A link is needed between the moving magnet of a voice coil and the wafer-stage head that it lifts by 5 mm either way. Measured up from the top of the magnet stack, the head's underside is at 58 mm and has an M8 stud 12 mm long pointing down; an M5 screw comes up through the stack and stands 9 mm out of it. At mid lift a fixed cover with a 16 mm hole surrounds the link from 10 to 24 mm, and the link must be turned onto the stud from the side, above this cover, after the head is in place. The coil pushes or pulls with 13 N, and in a runaway stop the 0.24 kg stack, which runs with 1 mm of clearance, swings sideways at 70 m/s²; 150 a year, for clean air.

One end touches the magnet's upper pole, and ordinary steel there would lead its field away. Austenitic 303 stainless is practically non-magnetic, turns well and needs no plating.

The rod is 58 mm long and 14 mm thick, which leaves 1 mm all round in the cover's hole. The top is tapped M8, 14 mm deep for the 12 mm stud, and the bottom M5, 12 mm deep for the 9 mm of screw.

Two flats, 12 mm apart, take a spanner. They lie on the top 8 mm, where the cover never reaches, and leave 2 mm of wall beside the M8 thread.

In a runaway stop the stack pulls sideways with 0.24 x 70 = 17 N, 73.5 mm below the head. The rod bends 17 x 73.5³ / (3 x 193 000 x 1886), less than 0.01 mm, so the 1 mm clearance holds.

CAD program (OpenSCAD, mm):

```openscad
// Push rod.

$fn = 96;
eps = 0.01;

PITCH = [[3, 0.5], [4, 0.7], [5, 0.8], [6, 1], [8, 1.25]];
THREAD_DEPTH = [[3, 8], [4, 10], [5, 12], [6, 14], [8, 14]];
CAR_TOP = 45;
LIFT = 5;  // each way
POLE_T = 6.5;
LIFT_MAGNET_H = 18;
MOVER_H = 2 * POLE_T + LIFT_MAGNET_H;
BUFFER_T = 5;
MOVER_Z = CAR_TOP + BUFFER_T + LIFT;
PUSH_D = 14;
PUSH_FLATS = 12;
PUSH_FLAT_L = 8;
HOUSING_Z = 156;
FEED_H = 12;
PUSH_L = HOUSING_Z - FEED_H - MOVER_Z - MOVER_H;

module drilled(d, depth) {
    translate([0, 0, -depth])
        cylinder(d = d, h = depth + eps);
}

module tapped(m) {
    pitch = lookup(m, PITCH);
    depth = lookup(m, THREAD_DEPTH);
    drilled(m, depth);
    drilled(round(10 * (m - pitch)) / 10, depth + 3 * pitch);
}

difference() {
    cylinder(d = PUSH_D, h = PUSH_L);

    for (side = [0, 1])
        mirror([0, side, 0])
            translate([-PUSH_D / 2, PUSH_FLATS / 2, PUSH_L - PUSH_FLAT_L])
                cube([PUSH_D, PUSH_D - PUSH_FLATS / 2, PUSH_FLAT_L + eps]);

    translate([0, 0, PUSH_L])
        tapped(8);
    rotate([180, 0, 0])
        tapped(5);
}
```
